- One of the two rubbing faces of a parking brake on a manipulator's elbow. The other face is an 8 mm plate, with a 25 mm spacer between them.
- Datum: the elbow's axis.
- Pads of 32 diameter press at radius 147. The caliper opens to 46 and closes to 38 over the whole stack.
- The caliper's bridge passes at radius 173. Inside, parts of up to 160 diameter must pass.
- The spacer has six 6.6 holes on a 240 circle, the first at 30°. M6 threads in the far plate line up with them.
- The brake holds 204 N m, half of it on this ring, with 2.0 kN at the pad. It parks and hardly ever slips.
- Dusty hall; 60 a year.

What matters is a flat, unbroken track from radius 131 to 163 and a stack that suits the caliper. With 8 mm for this ring the stack is 41 nominal. That leaves room both ways for the thickness tolerance of three rolled plates, so nothing needs machining on its faces.

The ring is 330 outside, 2 mm beyond the track and 8 short of the caliper's bridge. The bore of 218 is well clear of the parts inside. Six holes on the 240 circle are countersunk for M6, 0.2 below flush. Their rims reach radius 127, so the pad never runs over a screw. Half the torque puts 102 N m / (6 × 0.12 m) = 142 N on each. The pad drags at one place only, with 102 N m / 0.147 m = 694 N, and that adds 694 N / 6 = 116 N. So the screw nearest the pad carries 258 N at most, which is still little for an M6.

S355 plate is cut by laser, then drilled and countersunk. It is blackened, because paint would come off on the pads.

The model, in FreeCAD:

```python
"""Elbow friction ring."""

import math

import FreeCAD as App
import Part
from FreeCAD import Vector

CLEAR = {4: 4.5, 5: 5.5, 6: 6.6, 8: 9, 10: 11, 12: 13.5, 16: 17.5}
DISC_T = 8
DISC_SCREWS = 6
RING_SCREW_INSET = 45
FRICTION_W = 56
ELBOW_DISC = (330, 205)


def sin(angle):
    return math.sin(math.radians(angle))


def cos(angle):
    return math.cos(math.radians(angle))


def ring(circle, count, start=0):
    return [(circle / 2 * cos(start + k * 360 / count), circle / 2 * sin(start + k * 360 / count)) for k in range(count)]


def countersunk(d, x, y, below=0):
    """Clearance hole and countersink for ISO 10642."""
    r = CLEAR[d] / 2
    top = 1.12 * d + below
    z = DISC_T - (top - r)
    hole = Part.makeCylinder(r, z + 1, Vector(x, y, -1))
    sink = Part.makeCone(r, top, top - r, Vector(x, y, z))
    return hole.fuse(sink)


def tube(d, wall, length):
    outer = Part.makeCylinder(d / 2, length)
    return outer.cut(Part.makeCylinder(d / 2 - wall, length))


def ring_holes(disc):
    """Inside the pads' track."""
    return ring(disc[0] - 2 * RING_SCREW_INSET, DISC_SCREWS, 30)


disc = ELBOW_DISC

part = tube(disc[0], FRICTION_W, DISC_T)
for x, y in ring_holes(disc):
    part = part.cut(countersunk(6, x, y, 0.2))

result = part
Part.show(result)
```
